The optical box of a spectrophotometer is open at the top. It needs a lid that keeps light out and also carries the wavelength knob's pivot. In mm from the dial's axis, x right, y rearward:

- The box's walls are about 3 thick. Their inner faces join (9, 8), (-1, -4), (-1, -79), (48, -107), (91, -96), (104, -83), (114, -41) and (86, 8).
- Threaded bosses: (-2, -78.6), (92, -98.6), (117, -40.6), (87, 9.4), for M3 screws.
- Dial bush: a flange 16 across and 2 high at (0, 0), on an 18 mm boss level with the rim.
- Stop pin, 4 across, upright at (38, 9.4).
- Knob pivot at (55, -34.6), held by an M4 screw from below. Its pinion meshes with a wheel on the dial's axis, with 0.3 backlash and up to 8 N between the teeth.
- Scale index, held by two M3 screws at (5, -66) and (14, -66).
- The wheel's rim turns 4.6 above the box's rim.

2,000 a year; the inside must not reflect.

A flat plate does all of this, so the cover is laser-cut from 2 mm S235 with no bends. The hole for the knob's pivot is cut in one pass with those that place the cover on the box. But for the play in these holes, the pivot lies 65 mm from the dial's axis. If the centres came 0.1 mm too close, the teeth would lose 2 × 0.1 × tan 20° = 0.07 mm of their 0.3 mm backlash.

At 2 mm the plate is level with the bush's flange and leaves 2.6 mm under the wheel's rim. It also gives the index's M3 screws four turns of thread.

The edge lies 6.4 mm outside the walls' inner line, a little beyond their outer faces. Cut flush with the walls, it would be broken by the screw hole at (117, -40.6). A round lobe of 13 mm radius does the same for the dial's hole, whose centre is outside the walls' inner line.

That hole is 17 mm across, and the 18 mm boss beneath closes the gap around the flange against light. The stop pin passes through a 4.2 mm hole. Matt black paint stops reflections.

The model, in build123d:

```python
"""Box cover. The origin is the middle of the spectrophotometer, level with the box's rim; the dial's axis stands at (34, -33.4)."""

import math
from build123d import *

UP = (0, 0, 1)


def sin(angle):
    return math.sin(math.radians(angle))


def cos(angle):
    return math.cos(math.radians(angle))


def polar(radius, angle):
    return Vector(radius * cos(angle), radius * sin(angle))


def lifted(point, z):
    return Vector(point).add((0, 0, z))


KNOB_AT = Vector(89, -68)
WINDOW_AT = Vector(34, KNOB_AT.Y)
PLATE = 2
BEAM_Y = -92
BEAM_Z = 95
CROSS, MIRROR_OUT, SLIT_OUT, GRATING_OUT = Vector(100, BEAM_Y), 30, 67, 35
OFF_AXIS = math.degrees(math.atan(GRATING_OUT / (GRATING_OUT + MIRROR_OUT))) / 2
MIRROR_T = 4
MOUNT_T = 5
MOUNT_GAP = 5
MIRRORS = [Plane(lifted(CROSS + at + polar(-MIRROR_T, way), BEAM_Z), UP, polar(1, way))
           for at, way in (((0, -MIRROR_OUT), 90 + OFF_AXIS), ((MIRROR_OUT, 0), 180 - OFF_AXIS))]
ENTRANCE, EXIT = CROSS + (0, SLIT_OUT), CROSS + (-SLIT_OUT, 0)
BOX_WALL = 3.9
MIRROR_WALLS = [lifted(m.from_local_coords((0, y, 0.7 - MOUNT_T - MOUNT_GAP)), -BEAM_Z) for m in MIRRORS for y in (-22, 22)]
BOX_CORNERS = [Vector(EXIT.X + 10, ENTRANCE.Y), Vector(EXIT.X, ENTRANCE.Y - 12), EXIT + (0, -20), *MIRROR_WALLS, ENTRANCE + (20, 0)]
COVER_SCREWS = [Vector(32, -112), Vector(126, -132), Vector(151, -74), Vector(121, -24)]
MODULE = 1
PINION_TEETH = 22
WHEEL_TEETH = 108
CENTRES = MODULE * (PINION_TEETH + WHEEL_TEETH) / 2
DIAL_AT = Vector(WINDOW_AT.X, KNOB_AT.Y + math.sqrt(CENTRES**2 - (KNOB_AT.X - WINDOW_AT.X) ** 2))
VERNIER_SCREWS = [Vector(x, -66) for x in (5, 14)]
STOP_AT = Vector(72, -24)


def box_outline(out):
    with BuildSketch() as outline:
        Polygon(*BOX_CORNERS, align=None)
        fillet(outline.vertices(), 4)
        offset(amount=out)
    return outline.sketch


with BuildPart() as cover:
    with BuildSketch():
        add(box_outline(BOX_WALL + 2.5))
        with Locations(DIAL_AT):
            Circle(13)
    extrude(amount=PLATE)
    for points, d in ((COVER_SCREWS, 3.4), ([DIAL_AT], 17), ([STOP_AT], 4.2), ([KNOB_AT], 4.1), ([DIAL_AT + p for p in VERNIER_SCREWS], 3)):
        with Locations(*points):
            Hole(d / 2)

result = cover.part
```
